- The throttle of a propane chiller: it should pass about 12 kg/h from roughly 20 bar into the evaporator, and let the pressures equalise after a stop.
- Datum: floor under the cabinet's front middle; x right, y back, z up.
- Drier: axis along y at x = 95, z = 28.8. Its body is 16 mm across from y = 156 to 224, with a side port at y = 161. The outlet faces back at y = 246: bore 2.1, 11 deep.
- A rubber-lined clip for 20 mm, 14 wide, holds the drier to the base at y = 195.
- Evaporator inlet: upright tube at x = 54, y = 170, closed by a sleeve of 2.1 mm bore from z = 226 to 236.5; open above it.
- Both ends are brazed. The compressor shakes the base.
- 29 bar at most. 2,000 a year.

A long thin copper tube throttles without moving parts and stays open after a stop. I choose 2 mm outside and 1.1 mm bore, about 1.4 m long. The flow is an estimate; the length is to be trimmed on test.

So much loose tube would shake and break, so most of it is wound round the drier. Nineteen and a half turns at 9 mm radius take up 19.5 × 56.5 = 1,100 mm. At 2.6 mm pitch they cover y = 170 to 221, between side port and outlet. Over the winding the drier measures 16 + 4 = 20 mm, just what the clip takes, so one clip holds both.

The inlet end goes 15 mm into the drier. The other rises to the evaporator and ends 3.5 mm beyond the sleeve, which keeps the small bore away from the braze. The inlet end needs this too: only 10 mm in, it would stop 1 mm short of the end of the drier's 11 mm bore, where braze drawn along the gap can run over its mouth and plug it. So it starts at y = 231: 15 mm in, it stands 4 mm beyond the bore, where the drier widens.

The part in build123d (millimetres):

```python
"""Capillary."""

import math
from build123d import *

CUT = Mode.SUBTRACT
BASE_T = 2.5
FOOT_H = 14
FLOOR = FOOT_H + BASE_T
COIL_IN = (54, 170)
COIL_LEG = 230
LAP = 10
P_CLIP_AXIS = 12.3
LOW_Z = FLOOR + P_CLIP_AXIS  # of what is clipped to the base
DRIER_X = 95
DRIER_Y = 136
DRIER_D = 16
DRIER_L = 110
CAPILLARY_D, CAPILLARY_PITCH, CAPILLARY_TURNS = 2, 2.6, 19.5
CAPILLARY_R = (DRIER_D + CAPILLARY_D) / 2
CAPILLARY_IN = 15  # into the drier: 4 beyond its bore, clear of the braze


def capillary_path():
    """It turns back at the drier's tip, is wound round the drier and rises to the coil. The square round the winding moves on a quarter of the pitch at each corner."""
    r, (x, y), tip = CAPILLARY_R, COIL_IN, DRIER_Y + DRIER_L
    square, quarters = [(r, -r), (-r, -r), (-r, r), (r, r)], round(4 * CAPILLARY_TURNS)
    turns = [(DRIER_X + square[k % 4][0], y + (quarters - 0.5 - k) * CAPILLARY_PITCH / 4, LOW_Z + square[k % 4][1]) for k in range(quarters)]
    back = LOW_Z + 2 * r * math.cos(math.radians(30))
    return [(DRIER_X, tip - CAPILLARY_IN, LOW_Z), (DRIER_X, tip + 14, LOW_Z), (DRIER_X + r, tip + 14, back), (DRIER_X + r, y + CAPILLARY_TURNS * CAPILLARY_PITCH, back), *turns,
            (DRIER_X - r, y, LOW_Z + 20), (x, y, LOW_Z + 80), (x, y, COIL_LEG + LAP)]


CAPILLARY = capillary_path(), CAPILLARY_D, 0.45, CAPILLARY_R - 0.1  # a round coil; 1.4 m of bore 1.1 pass 12 kg/h


def pipe(corners, d, wall, radius):
    """A tube through the corners, bent at each to the same radius; solid if it has no wall."""
    points = [Vector(p) for p in corners]
    with BuildPart() as tube:
        with BuildLine():
            last = points[0]
            for a, b, c in zip(points, points[1:], points[2:]):
                into, out = (b - a).normalized(), (c - b).normalized()
                back = radius * math.tan(math.radians(into.get_angle(out) / 2))
                if (b - into * back - last).length > 1e-6:
                    Line(last, b - into * back)
                last = b + out * back
                TangentArc(b - into * back, last, tangent=into)
            Line(last, points[-1])
        with BuildSketch(Plane(points[0], z_dir=points[1] - points[0])):
            Circle(d / 2)
            if wall:
                Circle(d / 2 - wall, mode=CUT)
        sweep()
    return tube.part


result = pipe(*CAPILLARY)
```
